This part shares out the oil of a slow piston motor at 250 bar: it stands still with the shaft while a block with a 98 mm bore turns round it at 30 rpm, and it must join each of fourteen 6 mm wide ports in that bore to the two motor lines in turn, six times a revolution. Heights count from the shaft's middle seal: the shaft, 84.96 mm across, has its oil galleries at -6 and 6 mm, seals 3.15 mm wide at -12, 0 and 12, and a 4 mm timing pin at 19.5 that stands out by 3 mm; the ports open at -1.5 mm, and there is room from -16 to 23.5. Under side load the shaft shifts by up to 0.15 mm in the bore. The pistons press on a cam that is fixed to the shaft and has a crest every 60 degrees, and the timing pin stands in line with one of these crests. Seen from above, the lower gallery must feed the 30 degrees that follow each crest anticlockwise, and the upper gallery the 30 degrees before the next.

The running gap has to seal, yet the shaft wanders by more than any gap that seals. So the sleeve fits the block closely and the shaft loosely: 0.025 mm of play outside, and a bore of 85.3 mm that leaves 0.17 mm a side, bridged by the three seals. It is turned from 16MnCr5, case-hardened and ground inside and out.

Twelve slots lie round the outside, six for each line, 2 mm deep and 22 degrees long. Between two slots 8 degrees remain, 6.8 mm at this radius, so a 6 mm port is covered with 0.4 mm to spare on each side and never joins both lines.

Each slot lies mainly over its own gallery and is fed by a 5 mm hole. The bore is relieved by 0.4 mm round these holes, so the seals slide past their edges at assembly without being cut. A keyway open at the top drops over the timing pin.

The part in FreeCAD (millimetres):

```python
"""Valve sleeve. The distributor: twelve slots, fed in turn from the shaft's two galleries."""

import math
import FreeCAD as App
import Part
from FreeCAD import Vector

EDGE, BREAK = 1.0, 0.5  # chamfers on outer edges, and on holes and pilots
LOBES = 6
SLEEVE_FOOT = -15.5
SLEEVE_TOP = 23
VALVE_D, VALVE_PLAY, SLEEVE_BORE = 98, 0.025, 85.3
SLEEVE_PITCH = 12
GALLERIES = (-SLEEVE_PITCH / 2, SLEEVE_PITCH / 2)
SLEEVE_HOLE_D, SLEEVE_RELIEF, SLEEVE_RELIEF_W, SLEEVE_RAMP = 5, 0.4, 5.4, 0.8  # the seals pass the holes without touching them
SLEEVE_MOUTH_D, SLEEVE_LEAD_Z, SLEEVE_LEAD_L = 87, 14.5, 2.3
SLOT_ARC, SLOT_DEPTH, SLOT_CUTTER_D, SLOT_REACH, SLOT_L = 22, 2, 16, 3, 12  # a port has 0.4 of lap on each side between two slots
SLOT_R = VALVE_D / 2 - SLOT_DEPTH + SLOT_CUTTER_D / 2
SLOT_SWEEP = SLOT_ARC - 2 * math.degrees(math.acos((SLOT_R ** 2 + (VALVE_D ** 2 - SLOT_CUTTER_D ** 2) / 4) / (SLOT_R * VALVE_D)))
KEY_ANGLE = 60
KEYWAY_W, KEYWAY_R, KEYWAY_L, KEYWAY_CORNER = 4.1, 46.5, 6, 1.6


def around(r, angle, z=0.0, side=0.0):
    """A point r out at that angle, moved anticlockwise by side."""
    return App.Rotation(Vector(0, 0, 1), angle).multVec(Vector(r, side, z))


def half_section(*outline):
    """Half the section of a turned piece, from (radius, height) corners."""
    points = [Vector(r, 0, z) for r, z in outline]
    return Part.Face(Part.makePolygon(points + points[:1]))


def drill_ways(ways):
    """Oil ways, each from its start to its end."""
    return [Part.makeCylinder(d / 2, (end - start).Length, start, end - start) for start, end, d in ways]


def slot_angles(line):
    """The six timing slots of a motor line: line 0 feeds the rising flanks and turns the drum anticlockwise."""
    return [(k + (0.25, 0.75)[line]) * 360 / LOBES for k in range(LOBES)]


def slot_span(line):
    """Each slot lies over its own gallery, which balances the sleeve's wall, and reaches past the ports' level."""
    return (SLOT_REACH - SLOT_L, SLOT_REACH) if line == 0 else (-SLOT_REACH, SLOT_L - SLOT_REACH)


def timing_slot(angle, z):
    """The cutter's path for one timing slot, upwards from z."""
    r = SLOT_CUTTER_D / 2
    inner, outer = SLOT_R - r, SLOT_R + r
    start, end = angle - SLOT_SWEEP / 2, angle + SLOT_SWEEP / 2
    arcs = [
        Part.Arc(around(inner, start, z), around(inner, angle, z), around(inner, end, z)),
        Part.Arc(around(inner, end, z), around(SLOT_R, end, z, r), around(outer, end, z)),
        Part.Arc(around(outer, end, z), around(outer, angle, z), around(outer, start, z)),
        Part.Arc(around(outer, start, z), around(SLOT_R, start, z, -r), around(inner, start, z)),
    ]
    return Part.Face(Part.Wire([arc.toShape() for arc in arcs])).extrude(Vector(0, 0, SLOT_L))


def sleeve_ways():
    """From each timing slot into its gallery."""
    return [(around(VALVE_D / 2, angle, z), around(SLEEVE_BORE / 2 - EDGE, angle, z), SLEEVE_HOLE_D) for line, z in enumerate(GALLERIES) for angle in slot_angles(line)]


outer, bore, mouth, half = (VALVE_D - VALVE_PLAY) / 2, SLEEVE_BORE / 2, SLEEVE_MOUTH_D / 2, SLEEVE_RELIEF_W / 2
reliefs = [p for z in reversed(GALLERIES) for p in (
    (bore, z + half + SLEEVE_RAMP), (bore + SLEEVE_RELIEF, z + half), (bore + SLEEVE_RELIEF, z - half), (bore, z - half - SLEEVE_RAMP))]
sleeve = half_section(
    (bore, SLEEVE_FOOT), (outer - BREAK, SLEEVE_FOOT), (outer, SLEEVE_FOOT + BREAK), (outer, SLEEVE_TOP - BREAK), (outer - BREAK, SLEEVE_TOP),
    (mouth + BREAK, SLEEVE_TOP), (mouth, SLEEVE_TOP - BREAK), (mouth, SLEEVE_LEAD_Z + SLEEVE_LEAD_L), (bore, SLEEVE_LEAD_Z), *reliefs
).revolve(Vector(0, 0, 0), Vector(0, 0, 1), 360)

for line in (0, 1):
    sleeve = sleeve.cut([timing_slot(angle, slot_span(line)[0]) for angle in slot_angles(line)])

keyway = Part.makeBox(KEYWAY_R, KEYWAY_W, KEYWAY_L, Vector(0, -KEYWAY_W / 2, SLEEVE_TOP - KEYWAY_L))
upright = [e for e in keyway.Edges if e.BoundBox.ZLength > KEYWAY_L / 2]
keyway = keyway.makeFillet(KEYWAY_CORNER, upright)
keyway.rotate(Vector(0, 0, 0), Vector(0, 0, 1), KEY_ANGLE)
sleeve = sleeve.cut(keyway)

sleeve = sleeve.cut(drill_ways(sleeve_ways()))

result = sleeve.removeSplitter()
Part.show(result)
```
